We need the upright side members of an insulated incubator door, 770 x 808 mm and about 9 kg. Both sides are to be the same piece: 4,000 a year. Top and bottom members meet them at the corners, and the frame must be airtight.

Measure inward from the door's edge and forward from the cabinet's front face.
- Hinge leaves lie against the member 15.15 mm forward, and cover 2 to 25 mm inward. Their M5 screws are 16 mm inward, 310 and 346 mm above and below mid-height. They enter steel nut plates, 16 x 60 x 5 mm, inside the member.
- A magnetic gasket, 14 mm wide, is stuck on 33.5 mm inward.
- A heated steel plate, up to 68 °C, starts 30 mm inward. It rests on tape whose back is 31.2 mm forward.
- The outer skin, 2.7 mm thick, ends at the edge, 35 mm forward, and is glued on.

The pin's axis is 2 mm inward and 7.65 mm forward. The door must open past 120 degrees, although the cabinet's side is flush with the door's edge. Each hinge sees 51 N sideways. The member should conduct little heat.

A long, even member that insulates suits an extruded hollow section. PVC also welds on a hot plate, so 45-degree mitres make airtight corners. The hot plate melts about 3 mm off each end, so each piece is sawn about 6 mm over its finished 808 mm, and drilled.

The section is 42 mm wide, enough for hinge leaf and gasket side by side. Its walls are 2.5 mm, but about 6 mm under the skin's ledge. The hollow is 11 mm deep and takes the nut plates, which are bonded in before the corners are welded. Four 5.5 mm holes in the back wall match the hinge screws, so either end can be up. On the side without hinges, M5 screws in the same nut plates close them.

A 2.5 mm lip stands inside the skin, with about 3 mm between them for elastic adhesive. The skin's edge sits on a ledge beside it.

The outer edge slopes by 3.2 mm. At 171 degrees it lies almost along the cabinet's side and touches it 27 mm from the pin, where a square edge would touch at 7.5 mm. The pin is still levered: 50 N at the free edge, 768 mm out, puts 50 x 768 / 27 / 2, about 700 N, on each hinge. Its two screws then press on the 2.5 mm wall with 700 / (2 x 5 x 2.5) = 28 MPa, and PVC yields at about 50.

PVC softens not far above 68 °C. The 1 mm tape takes off only a few degrees, as the hollow behind it insulates far better, so this must be tested.

The model, in OpenSCAD:

```openscad
// Door stile, as welded. x runs inward from the door's edge and y forward from the cabinet's back,
// so the cabinet's front face is at y = DEPTH; z = 0 is at mid-height.

$fn = 96;

HALF = 385;
DEPTH = 560;
SCREW_X = 369;  // from the cabinet's middle to the line of the hinge screws
HEAVY = 2.5;
MID = 568;  // height of the middle of chamber and doors
PLAY = 0.3;
DOOR = [770, 808];
DOOR_PIN = 10;
DOOR_AXIS = [383, DEPTH + HEAVY + (DOOR_PIN + PLAY) / 2];
DOOR_HINGE_Z = [MID - 328, MID + 328];
WING_SCREWS = [-18, 18];
DOOR_BACK = DOOR_AXIS[1] + DOOR_PIN / 2 + HEAVY;
PLATE_Y = 592.2;
SKIN_Y = 595;
FRAME_W = 42;
FRAME_T = 2.5;
TAPE = [12, 1];
LAND_Y = PLATE_Y - TAPE[1];
eps = 0.01;

STILE_HOLES = [for (z = DOOR_HINGE_Z, k = WING_SCREWS) [HALF - SCREW_X, z + k - MID]];
FRAME_SECTION = [  // its edge slopes, so that the open door meets the case well away from the hinge pins
    // the lip stands 1 mm clear of the skin's round corners, and takes a 3 mm bead of elastic adhesive along its sides
    [[3.2, DOOR_BACK], [FRAME_W, DOOR_BACK], [FRAME_W, LAND_Y], [8.5, LAND_Y],
     [8.5, SKIN_Y + 10], [6, SKIN_Y + 10], [6, SKIN_Y - 0.1], [0, SKIN_Y - 0.1]],
    [[5.3, DOOR_BACK + FRAME_T], [FRAME_W - FRAME_T, DOOR_BACK + FRAME_T],
     [FRAME_W - FRAME_T, LAND_Y - FRAME_T], [3.5, LAND_Y - FRAME_T]]
];

// A side of the door's frame along z, its outer edge at x = 0.
module mitred(section, length) {
    low = -1;
    high = FRAME_W + 1;
    intersection() {
        linear_extrude(length + 2, center = true)
            difference() {
                polygon(section[0]);
                polygon(section[1]);
            }
        // 45 degree mitres at both ends
        translate([0, SKIN_Y + 11, 0])
            rotate([90, 0, 0])
                linear_extrude(SKIN_Y + 12 - DOOR_BACK)
                    polygon([
                        [low, -length / 2 + low], [high, -length / 2 + high],
                        [high, length / 2 - high], [low, length / 2 - low]
                    ]);
    }
}

difference() {
    mitred(FRAME_SECTION, DOOR[1]);
    for (p = STILE_HOLES)
        translate([p[0], DOOR_BACK - eps, p[1]])
            rotate([-90, 0, 0])
                cylinder(d = 5.5, h = FRAME_T + 2 * eps);
}
```
